Under each arm tip of a spraying drone, a cap closes the motor's mount round the arm tube. Datum: the tube's axis below the rotor; x outward, z up.

- Tube: 50 mm across, 2 mm wall, ending at x -75, with a 6 mm hole underneath at x -130 to set its angle.
- Upper casting: x -258 to 46, y ±37, joint face at z 0.5. Six M5 threads at x -245, -92 and 40.5, y ±31.5.
- Spray stalk, on the two rear arms only: its foot bolts up to a level face at z -32 with four M4 screws at x -43 and 7, y ±20.
- The stalk's 10 mm hose leaves downward at x 28. Its cable leaves through a grommet for a 12 mm hole at x -60, y 14.
- Rotor thrust lifts the upper casting with 465 N at x 0.
- Spray and washing. All four arms take the same cap: 20,000 a year.

The thrust tries to lever the mount off the tube. About the clamp's inner end, 465 N x 258 / 183 mm puts some 660 N on the cap at the tube's end, mostly through the two screws at x -92. A380 takes this with a 2 mm wall, and 20,000 a year pays for a die.

Along the tube the cap is a half shell with a 50 mm bore, thickened to 3.2 mm at its inner end. Its joint face is at z -0.5, so a 1 mm gap remains and the four screws along the tube squeeze the tube, not the castings. The outer two, at x 40.5, stand 115 mm beyond the tube's end: across an empty gap they would bend the castings. So the cap's two pads there rise 1 mm, to z 0.5, and meet the upper casting. A 5.8 mm pip enters the tube's hole and sets its angle.

Beyond the tube the shell becomes a tub with a flat floor at z -32 for the stalk. Bosses inside give the M4 threads 7 mm of depth. A 22 x 16 mm opening leaves the 10 mm hose room to turn down, and the cable has its 12 mm hole. Both are cast in; only the M4 holes are drilled and tapped.

The model, in build123d:

```python
"""Mount cap."""

import math
from collections import namedtuple
from functools import cache
from build123d import *

ADD, CUT, KEEP = Mode.ADD, Mode.SUBTRACT, Mode.INTERSECT
UP = (0, 0, 1)
Drilled = namedtuple("Drilled", "at along d depth kind pitch", defaults=("drill", None))
COARSE = {3: 0.5, 4: 0.7, 5: 0.8, 6: 1, 8: 1.25, 10: 1.5}
SUNK_HEAD = 8.5
CLEAR = {3: 3.4, 4: 4.5, 5: 5.5, 6: 6.6, 8: 9}


def tan(degrees):
    return math.tan(math.radians(degrees))


def grid(xs, ys):
    return [(x, y) for x in xs for y in ys]


def pair(half, middle=0):
    return middle - half, middle + half


def rect(x0, x1, y0, y1):
    return [(x0, y0), (x1, y0), (x1, y1), (x0, y1)]


def centred(width, height, x=0, y=0):
    return rect(*pair(width / 2, x), *pair(height / 2, y))


CAST_WALL = 2
CAST_DRAFT = 1.5
TUBE_D, TUBE_WALL, TUBE_END = 50, 2, -75
MOUNT_X = (-258, 46)
MOUNT_Y = 37
MOUNT_SPLIT = 0.5
CLAMP_SCREWS, CLAMP_PAD, CAP_FLOOR = grid((-245, -92, 40.5), pair(31.5)), -8, -32
PIP_X = -130
HOSE_EXIT_X, LEAD_EXIT, LEAD_HOLE = 28, (-60, 14), 12
STALK_PIVOT = (-18, -93)
FORK_SCREWS = grid(pair(25), pair(20))


def inset(points, by):
    """The anticlockwise outline moved inward."""
    moved = []
    for before, corner, after in zip(points[-1:] + points, points, points[1:] + points[:1]):
        a, b = (Vector(corner) - Vector(before)).normalized(), (Vector(after) - Vector(corner)).normalized()
        shift = by / (1 + a.dot(b))
        moved.append((corner[0] - (a.Y + b.Y) * shift, corner[1] + (a.X + b.X) * shift))
    return moved


def outline(points, radius=0, z=0, plane=Plane.XY):
    with BuildSketch(plane.offset(z)) as sketch:
        Polygon(*points, align=None)
        if radius:
            fillet(sketch.vertices(), radius)
    return sketch.sketch


def prism(points, radius, z0, z1, draft=0, mode=ADD, plane=Plane.XY):
    """An outline extruded from z0 to z1; draft narrows it on the way."""
    root = Plane(plane.offset(z0).origin, plane.x_dir, plane.z_dir * (z1 - z0))
    radius = radius and max(radius, abs(z1 - z0) * tan(draft) + 0.3)
    body = Solid.extrude(outline(points, radius, z0, plane).face(), plane.z_dir * (z1 - z0))
    if draft:
        body = body.draft([face for face in body.faces() if abs(face.normal_at().dot(plane.z_dir)) < 0.5], root, draft)
    add(body, mode=mode)


def pegs(d, z0, z1, at=((0, 0),), draft=0, mode=ADD, plane=Plane.XY):
    """Round bosses or holes, d across at z0; draft narrows them toward z1."""
    height, way = abs(z1 - z0), (0, 0, math.copysign(1, z1 - z0))
    peg = Solid.make_cone(d / 2, d / 2 - height * tan(draft), height) if draft else Solid.make_cylinder(d / 2, height)
    add([plane.location * Plane((x, y, z0), (1, 0, 0), way).location * peg for x, y in at], mode=mode)


def turned(profile, mode=ADD, plane=Plane.XY):
    """A profile of (radius, height) revolved about the plane's normal."""
    revolve(outline(profile, plane=Plane(plane.origin, plane.x_dir, -plane.y_dir)), Axis(plane.origin, plane.z_dir), mode=mode)


def tap_drill(hole):
    """The core size of a tapped hole, and how deep a blind one is drilled at that size."""
    pitch = hole.pitch or COARSE[hole.d]
    return round(hole.d - pitch + 0.001, 1), hole.depth + 2 * pitch


def drill(holes):
    for hole in holes:
        mouth = Plane(hole.at, z_dir=hole.along)
        pegs(hole.d, -1, hole.depth, mode=CUT, plane=mouth)
        if hole.kind == "sunk":
            pegs(SUNK_HEAD, 0, 2, draft=45, mode=CUT, plane=mouth)
        if hole.kind == "dowel":
            turned([(0, 0), (hole.d / 2, 0), (hole.d / 2, hole.depth + 1.3), (0, hole.depth + 1.3 + 0.3 * hole.d)], CUT, mouth)
        if hole.kind == "blind":
            core, deep = tap_drill(hole)
            turned([(0, 0), (core / 2, 0), (core / 2, deep), (0, deep + 0.3 * core)], CUT, mouth)


MOUNT = rect(*MOUNT_X, *pair(MOUNT_Y))
FORK_HOLES = [Drilled((STALK_PIVOT[0] + x, y, CAP_FLOOR), UP, 4, 7, "tap") for x, y in FORK_SCREWS]


@cache
def mount_cap_blank():
    tub = rect(TUBE_END, MOUNT_X[1] - 0.5, -26.6, 26.6)
    with BuildPart() as cap:
        pegs(TUBE_D + 2 * CAST_WALL, MOUNT_X[0] - 1, TUBE_END + 2, plane=Plane.YZ)
        turned([(0, MOUNT_X[0] - 1), (28.2, MOUNT_X[0] - 1), (28.2, MOUNT_X[0] + 26), (26, MOUNT_X[0] + 29), (0, MOUNT_X[0] + 29)], plane=Plane.YZ)  # clamp band
        prism(MOUNT, 6, -MOUNT_SPLIT, -40, CAST_DRAFT, KEEP)
        prism(MOUNT, 6, -MOUNT_SPLIT, -3, CAST_DRAFT)
        prism(tub, 5, -MOUNT_SPLIT, CAP_FLOOR, CAST_DRAFT)
        for x, y in CLAMP_SCREWS:
            prism(centred(11, 12, x, y - math.copysign(1, y)), 3, -MOUNT_SPLIT, CLAMP_PAD, CAST_DRAFT)
            if x > TUBE_END:  # no tube to squeeze here, so the pad meets the upper casting
                prism(centred(10, 11, x, y - math.copysign(1, y)), 3, -1, MOUNT_SPLIT, CAST_DRAFT)
        prism(inset(tub, CAST_WALL), 3, -MOUNT_SPLIT, CAP_FLOOR + CAST_WALL, CAST_DRAFT, CUT)
        pegs(TUBE_D, MOUNT_X[0] - 1, TUBE_END, mode=CUT, plane=Plane.YZ)
        pegs(TUBE_D - 2 * TUBE_WALL, TUBE_END, TUBE_END + 6, mode=CUT, plane=Plane.YZ)
        pegs(5.8, -TUBE_D / 2 - 1, -TUBE_D / 2 + TUBE_WALL, [(PIP_X, 0)], 3)  # clocks the tube
        for x, y in FORK_SCREWS:
            prism(centred(8, 9.4, STALK_PIVOT[0] + x, y + math.copysign(0.7, y)), 0.8, CAP_FLOOR + 1, CAP_FLOOR + 7, 3)
        pegs(CLEAR[5], CLAMP_PAD, 1, CLAMP_SCREWS, -3, CUT)
        prism(centred(22, 16, HOSE_EXIT_X), 7, CAP_FLOOR, CAP_FLOOR + 3, -5, CUT)
        pegs(LEAD_HOLE, CAP_FLOOR, CAP_FLOOR + 3, [LEAD_EXIT], -5, CUT)
    return cap.part


blank = mount_cap_blank()
holes = FORK_HOLES

with BuildPart() as piece:
    add(blank)
    drill(holes)

result = piece.part
```
